In the wafer dryer's nest, which lifts out, two ribs carry the cassette and two blades raise the wafers. Your part is the plate on top of the ribs: it joins them, keeps the nest central in the vessel and guides the cassette's foot endways.

The vessel is 305 mm square inside. From its centre and floor: the ribs run from left to right, 40 mm ahead and behind, and their tops lie 58 mm up, from 76 mm outward. The foot, 136 mm wide and 203 mm long, comes to rest lower, at 50 mm. The blades stand 18 mm left and right of the centre, are 190 mm long and reach 71 mm up. The wafers above cover 200 mm across and 153 mm lengthwise.

Water rises and drains through it and must pick up no metal; nitrogen follows at 80 °C. Quantity: 12 a year.

What matters is that foot, blades and water all pass through this plate. I rout it from 6 mm PVDF, which gives no metal to the rinse.

It is 301 mm square, so it has 2 mm to each wall: loose enough to lift out, close enough to stay central.

The opening is two rectangles laid over each other. One, 142 × 215 mm, lets the foot down to its rest with 3 mm at each side and 6 mm at each end. The other, 215 × 190 mm, is larger than the area under the wafers, so water reaches them from below without a plate in its way. The blades stand free where the two overlap: there the opening is 215 mm long, which leaves 12.5 mm at each end of a blade.

A border 43 mm wide remains at the middle of each side. To left and right it lies on the ribs. It would block the water along the walls, so it is perforated with 128 holes of 6.5 mm at a pitch of 16 mm.

Eight places in this grid stay solid: those 120 and 136 mm left and right of the centre, 40 mm ahead and behind, fall on the 6 mm ribs. These would close a hole there, and each could hold 0.2 ml of water in the dryer.

The part in build123d (millimetres):

```python
"""Nest plate, about the vessel's centre; z = 0 is its underside, 58 mm over the vessel's floor."""

from build123d import *

DRYER = 305
NEST_T = 6
NEST_OPEN = (215, 190)
NEST_FOOT = (142, 215)
NEST_HOLE = 6.5
NEST_PITCH = 16
RIB_Y = 40  # the ribs under the plate, of the same thickness
CUT = Mode.SUBTRACT


def ends(size):
    """A span as its two ends; a plain number is a length about zero."""
    return sorted(size) if isinstance(size, tuple) else (-size / 2, size / 2)


def row(pitch, count, middle=0):
    return [middle + pitch * (k - (count - 1) / 2) for k in range(count)]


def grid(across, up, nx=2, ny=2, at=(0, 0)):
    return [(x, y) for x in row(across, nx, at[0]) for y in row(up, ny, at[1])]


def block(x, y, z, r=0, mode=Mode.ADD):
    """A rectangle with corners of radius r, extruded along z."""
    (x0, x1), (y0, y1), (z0, z1) = ends(x), ends(y), ends(z)
    with BuildSketch(Plane.XY.offset(z0)) as outline:
        with Locations(((x0 + x1) / 2, (y0 + y1) / 2)):
            RectangleRounded(x1 - x0, y1 - y0, r) if r else Rectangle(x1 - x0, y1 - y0)
    extrude(outline.sketch, z1 - z0, mode=mode)


def rounds(d, span, at=((0, 0),), plane=Plane.XY, mode=Mode.ADD):
    """Circles on a plane, extruded over a span of its normal."""
    low, high = ends(span)
    with BuildSketch(plane.offset(low)) as circles:
        with Locations(*at):
            Circle(d / 2)
    extrude(circles.sketch, high - low, mode=mode)


def holes(d, span, at=((0, 0),), plane=Plane.XY):
    rounds(d, span, at, plane, CUT)


def solid(x, y):
    off_ribs = abs(abs(y) - RIB_Y) > (NEST_T + NEST_HOLE) / 2  # a rib would close the hole, and water stand in it
    return off_ribs and all(abs(x) > w / 2 + 7 or abs(y) > h / 2 + 7 for w, h in (NEST_OPEN, NEST_FOOT))
with BuildPart() as part:
    block(DRYER - 4, DRYER - 4, (0, NEST_T), 6)
    for size in (NEST_OPEN, NEST_FOOT):
        block(*size, (0, NEST_T), 3.2, CUT)
    holes(NEST_HOLE, (0, NEST_T), [p for p in grid(NEST_PITCH, NEST_PITCH, 18, 18) if solid(*p)])

result = part.part
```
